A saw carriage runs along the front of this bridge member, high above a stone table.

Requirements, from the member's centre (x along it, y to the rear, z up):

- End plates close it at x = ±2185, where it is supported. Each has an opening for cables, 200 mm wide and 90 mm high, centred at y = 0 and z = 75.
- Two guide bars, each 60 mm wide and 3920 mm long, lie on its front face, centred at z = ±115.
- The carriage weighs 545 kg, and its weight twists the member with about 2.2 kN m. The blade adds 500 N in any direction, 1095 mm below the centre.
- Sag at midspan as the carriage crosses: 0.25 mm at most.
- Motor cables must pass from end to end, protected.
- Drip strips hang underneath on M6 screws at y = -80 and x = ±65, ±745, ±1425 and ±2105.
- Room: up to z = 230, and back to y = 245.
- Water spray; 60 a year.

Sag and twist govern, so the section should be closed and tall. I take hot-finished S235 hollow section to EN 10210, 350 mm high, 250 mm deep, with a 12 mm wall, sawn to 4370 mm.

Its second moment of area is about 2.3 × 10⁸ mm⁴. The carriage's 5.35 kN at midspan then gives 5350 × 4370³ / (48 × 210,000 × 2.3 × 10⁸) = 0.19 mm. The weight's twist turns the middle by only about 0.1 mrad.

The height also suits the guide bars. Together they span 290 mm, and between its 24 mm corner radii the front face has 302 mm of flat. The order must limit the outer corners to those 24 mm. Cold-formed tube won't do: with this wall its corners are about 36 mm, which leaves only 278 mm of flat, and each bar would overhang it by 6 mm.

The cables run inside, out of the spray. The 12 mm wall takes the eight M6 threads for the drip strips directly, so no nuts are needed inside a tube whose middle nobody can reach.

The model, in build123d:

```python
"""Beam."""

from functools import cache
from typing import NamedTuple
from build123d import *

X, Y, Z = Vector(1, 0, 0), Vector(0, 1, 0), Vector(0, 0, 1)
CUT = Mode.SUBTRACT
BOTH = (-1, 1)
SHEET = 2
PLATE_T = 20
FRAME_X = 2360
TRUCK_IN = -155
BEAM_W, BEAM_H, BEAM_WALL = 250, 350, 12
BEAM_HALF = FRAME_X + TRUCK_IN - PLATE_T
STRIP_L = BEAM_HALF - 15
STRIPS_AT = [Pos(s * STRIP_L / 2, 0, 0) for s in BOTH]
BUTTON = "ISO7380"


def moved(place, point):
    return (place * Pos(point)).position


def turned_by(place, way):
    return moved(place, way) - place.position


def pointing(at, way):
    """A place at a point, with its z along a way."""
    return Plane(origin=at, x_dir=Y if abs(way.X) > 0.9 else X, z_dir=way).location


def row(length, pitch):
    count = int((length - 40) // pitch) + 1
    return [(k - (count - 1) / 2) * pitch for k in range(count)]


class Screws(NamedTuple):
    """Screws of one size: the way they are driven, and the points at which their heads bear."""
    kind: str
    d: int
    length: int
    way: Vector
    seats: list

    def at(self, *places):
        return self._replace(way=turned_by(places[0], self.way), seats=[moved(p, s) for p in places for s in self.seats])


STRIP_SCREWS = Screws(BUTTON, 6, 12, Z, [(x, -80, -BEAM_H / 2 - SHEET) for x in row(STRIP_L, 680)])


def sketch_plane(axis, at):
    """Sketches read (y, z) across X, (x, z) across Y and (x, y) across Z."""
    return Plane.YZ.offset(at) if axis == X else Plane.XZ.offset(-at) if axis == Y else Plane.XY.offset(at)


def outline(plane, corners):
    """A closed sketch through corners (u, v) or (u, v, radius)."""
    with BuildSketch(plane) as sketch:
        Polygon(*[c[:2] for c in corners], align=None)
        for u, v, radius in [c for c in corners if len(c) == 3 and c[2]]:
            fillet(sketch.vertices().sort_by_distance((u, v, 0))[0], radius)
    return sketch.sketch


def rectangle(us, vs, radius=0):
    return [(us[0], vs[0], radius), (us[1], vs[0], radius), (us[1], vs[1], radius), (us[0], vs[1], radius)]


def span(size, middle=0):
    return middle - size / 2, middle + size / 2


def pad(axis, ends, corners, mode=Mode.ADD):
    extrude(outline(sketch_plane(axis, min(ends)), corners), abs(ends[1] - ends[0]), dir=axis, mode=mode)


def box_tube(axis, ends, w, h, wall, sharp=False):
    """Hot-finished hollow section, with outer corners drawn at twice the wall; sharp leaves them square."""
    pad(axis, ends, rectangle(span(w), span(h), 0 if sharp else 2 * wall))
    pad(axis, ends, rectangle(span(w - 2 * wall), span(h - 2 * wall), 0 if sharp else wall), CUT)


def screw_holes(screws, d, start, end):
    with Locations(*[pointing(Vector(s) + screws.way * ((start + end) / 2), screws.way) for s in screws.seats]):
        Cylinder(d / 2, end - start, mode=CUT)


def tap_through(screws):
    screw_holes(screws, screws.d, 0, screws.length + 15)


@cache
def make_beam():
    with BuildPart() as p:
        box_tube(X, span(2 * BEAM_HALF), BEAM_W, BEAM_H, BEAM_WALL)
        tap_through(STRIP_SCREWS.at(*STRIPS_AT))
    return p.part


result = make_beam()
```
